Four flat cables, each 11 x 2.2 mm, cross a robot's rolling forearm joint, and this part grips them and winds them up as the joint turns ±200° at up to 420°/s; 120 are needed a year. It sits on the rear face of a ring gear, which has three M3 threads, 8 mm deep, on a 69 mm circle at 45°, 165° and 285°, anticlockwise as one looks at that face, from a cable slot 23 mm wide that reaches out to 37 mm radius, and a 60 mm pipe is later pushed through its centre. The cables leave that slot stacked two on two, must come out clockwise in the same view, side by side between 12 and 62 mm behind the gear's face, and then lie up to two layers deep before they turn back in a U to a fixed wall of 81 mm radius, bending no tighter than 17 mm.

Channel, slit, clamp lug and deep screw wells meet in one small ring. I have it sintered from PA12 powder, which needs no tool and is kind to the cables.

The outside diameter sets the U. At 82 mm the second layer's centre runs at 44.3 mm radius and the cable on the wall at 80 mm, so the bend is (80 - 44.3) / 2 = 17.8 mm.

The bore is 60.6 mm for the pipe. A channel as wide as the gear's slot leads the cables in. They are folded there and leave through a 2 mm slit, which nips their 2.2 mm. A thread-forming screw in a lug beyond the cable lanes draws it shut, and makes the drum 71 mm long. Three wells run down to a 6 mm foot, so short M3 screws reach the gear.

The model, in FreeCAD:

```python
"""Cable drum, drawn about z: the gear's rear face lies on z = 341, the drum's free end on z = 270, and the cable slot on +x."""

import FreeCAD as App
import Part
from FreeCAD import Vector
from math import cos, radians, sin

FRONT = Vector(1, 0, 0)
UP = Vector(0, 0, 1)
LEAD = 0.5  # lead-in chamfer of seats and spigots
CLEARANCE = {3: 3.4, 4: 4.5, 5: 5.5, 6: 6.6, 8: 9, 10: 11, 12: 13.5, 16: 18}
COUNTERBORE = {3: 6.5, 4: 8, 5: 9.5, 6: 11, 8: 14, 10: 18, 12: 20, 16: 34}


def polar(r, angle):
    return r * cos(radians(angle)), r * sin(radians(angle))


def spaced(count, first=0):
    return [first + k * 360 / count for k in range(count)]


def block(x, y, z):
    return Part.makeBox(x[1] - x[0], y[1] - y[0], z[1] - z[0], Vector(x[0], y[0], z[0]))


BULKHEAD = 337
PIPE_D = 60
SLOT_W = 23
SLOT_R = 37
LANES_X = (279, 329)
DRUM_D, DRUM_BORE, DRUM_Z, DRUM_PCD, DRUM_FOOT = 82, PIPE_D + 0.6, (270, BULKHEAD + 4), 69, 6
NIP_X, NIP_LIP, NIP_LUG, NIP_SCREW_Y, NIP_PILOT = (33, 35), 18, (39, 25), 20.5, 2.4

(z0, z1), (lanes_start, lanes_end) = DRUM_Z, LANES_X

# The turned drum, with a lead-in at the free end of its bore
drum = Part.makeCylinder(DRUM_D / 2, z1 - z0, Vector(0, 0, z0))
drum = drum.cut(Part.makeCylinder(DRUM_BORE / 2, z1 - z0 + 2, Vector(0, 0, z0 - 1)))
rims = [e for e in drum.Edges if isinstance(e.Curve, Part.Circle)
        and (e.Curve.Radius > DRUM_BORE / 2 + LEAD or e.CenterOfMass.z < z0 + LEAD)]
drum = drum.makeChamfer(LEAD, rims)

# The lug, the cable slot and the nip
drum = drum.fuse(block((NIP_X[0] - 4, NIP_LUG[0]), (0, NIP_LUG[1]), (z0, lanes_start))).removeSplitter()
drum = drum.cut(block((0, SLOT_R), (-SLOT_W / 2, SLOT_W / 2), DRUM_Z))
drum = drum.cut(block(NIP_X, (0, DRUM_D), (z0, lanes_end)))
drum = drum.cut(block((NIP_X[0], DRUM_D), (NIP_LIP, DRUM_D), LANES_X))

# Screw holes along the drum, counterbored from its free end; their angles run clockwise about z
for angle in spaced(3, 45):
    x, y = polar(DRUM_PCD / 2, -angle)
    drum = drum.cut(Part.makeCylinder(COUNTERBORE[3] / 2, z1 - DRUM_FOOT - z0 + 1, Vector(x, y, z0 - 1), UP))
    drum = drum.cut(Part.makeCylinder(CLEARANCE[3] / 2, DRUM_FOOT + 2, Vector(x, y, z1 - DRUM_FOOT - 1), UP))

# The nip's screw: clearance through the lug, a blind pilot with the drill's point behind it
nip_z = (z0 + lanes_start) / 2
nip_hole = Part.makeCylinder(CLEARANCE[3] / 2, NIP_LUG[0] - NIP_X[1] + 2, Vector(NIP_X[1] - 1, NIP_SCREW_Y, nip_z), FRONT)
pilot_end = Vector(NIP_X[0] - 7, NIP_SCREW_Y, nip_z)
pilot = Part.makeCylinder(NIP_PILOT / 2, 7 + 1, pilot_end, FRONT)
point = Part.makeCone(NIP_PILOT / 2, 0, 0.6 * NIP_PILOT / 2, pilot_end, -FRONT)
drum = drum.cut(nip_hole).cut(pilot.fuse(point))

result = drum.removeSplitter()
Part.show(result)
```
